60,000 a year of these: the contact blade in a sensor's three-way socket, three to a sensor. Lengths are from the tip.

The harness plug's contact slides over the first 7.4 mm and takes a blade 1.5 mm wide and nominally 0.8 mm thick. From 7.4 to 9.8 mm the blade is embedded in a plastic floor that is moulded round it. Its far end is soldered in a 1.7 mm hole in a circuit board, which lies from 13.4 to 14.2 mm.

Pushing the plug on can load one blade with 25 N along its length, and the solder joint shouldn't have to carry that. The plug must open smoothly, without scraping. Expect -40 to 100 °C and some oil mist.

A flat blade in this number is blanked from strip. I choose C260 brass, 0.76 mm (0.030 in) thick, which conducts and blanks well, with tin plating for contact and soldering.

To keep the 25 N off the solder, the blade widens to 2.4 mm between 8.0 and 9.2 mm, in the middle of the plastic floor. The shoulders facing the board have (2.4 − 1.2) × 0.76 = 0.91 mm², so they press the plastic with 27 MPa. There is 0.6 mm of plastic on either side of them.

The tip narrows to 0.6 mm and thins to 0.4 mm over 1.2 mm, so it opens the plug's contact gradually. The thinning is ground after blanking.

The tail is 1.2 mm wide. Its diagonal is 1.42 mm, which enters the 1.7 mm hole with room for solder. At 15.0 mm overall it stands 0.8 mm out of the board.

CAD program (FreeCAD, mm):

```python
"""Terminal."""

import math

import FreeCAD as App
import Part
from FreeCAD import Vector

EDGE = 0.2
ROOT_R = 0.4
SEAT_Z = 11
CELL_LIFT = 0.2
BASE_T = 2.6
DIAPHRAGM_T = 0.38
GAP = 0.015
STANDOFF = 1.4
SEAL_DEPTH = 8.9
LIP_AT = 18.2
POCKET_DEPTH = 17.8
FLOOR_T = 2.4
BLADE_W, BLADE_T, TIP_W, TIP_T, TIP_L = 1.5, 0.76, 0.6, 0.4, 1.2  # the tip is ground thin, not coined
TIP_AT = SEAL_DEPTH + 1.5  # from the socket's mouth; a rib in the socket stops a wrongly turned plug short of the tips
ANCHOR_W, ANCHOR_L, TAIL_W, TAIL_PROUD = 2.4, 1.2, 1.2, 0.8
ANCHOR_Z = POCKET_DEPTH + (FLOOR_T - ANCHOR_L) / 2 - TIP_AT
SEAT_AT = LIP_AT + SEAT_Z
DIAPHRAGM_AT = SEAT_AT - CELL_LIFT - DIAPHRAGM_T
BASE_AT = DIAPHRAGM_AT - GAP - BASE_T
BOARD_AT = BASE_AT - STANDOFF
TAILS_AT = BOARD_AT + TAIL_PROUD
TERMINAL_L = TAILS_AT - TIP_AT


def section(corners, x):
    """A closed outline; a third number rounds its corner."""
    points = [Vector(x, c[0], c[1]) for c in corners]
    joints = []  # the points each corner runs through: one if sharp, three if round
    for i, corner in enumerate(corners):
        p = points[i]
        if len(corner) < 3:
            joints.append([p])
            continue
        radius = corner[2]
        back = (points[i - 1] - p).normalize()
        ahead = (points[(i + 1) % len(points)] - p).normalize()
        half = back.getAngle(ahead) / 2
        reach = radius / math.tan(half)
        middle = p + (back + ahead).normalize() * (radius / math.sin(half) - radius)
        joints.append([p + back * reach, middle, p + ahead * reach])
    edges = []
    for i, joint in enumerate(joints):
        edges.append(Part.LineSegment(joints[i - 1][-1], joint[0]).toShape())
        if len(joint) == 3:
            edges.append(Part.Arc(*joint).toShape())
    return Part.Face(Part.Wire(edges))


def terminal_outline():
    """The blank, from the tip over the anchor to the solder tail and back."""
    side = [(TIP_W / 2, 0, EDGE), (BLADE_W / 2, TIP_L), (BLADE_W / 2, ANCHOR_Z, EDGE), (ANCHOR_W / 2, ANCHOR_Z, EDGE),
            (ANCHOR_W / 2, ANCHOR_Z + ANCHOR_L, EDGE), (TAIL_W / 2, ANCHOR_Z + ANCHOR_L, EDGE), (TAIL_W / 2, TERMINAL_L, ROOT_R)]
    return side + [(-y, *rest) for y, *rest in side[::-1]]


terminal = section(terminal_outline(), -BLADE_T / 2).extrude(Vector(BLADE_T, 0, 0))
for side in (-1, 1):  # the lead-in that opens the plug's contact
    wedge = [(side * TIP_T / 2, 0), (side * BLADE_T / 2, 0), (side * BLADE_T / 2, TIP_L)]
    outline = Part.makePolygon([Vector(x, -BLADE_W, z) for x, z in wedge + wedge[:1]])
    terminal = terminal.cut(Part.Face(outline).extrude(Vector(0, 2 * BLADE_W, 0)))

result = terminal
Part.show(result)
```
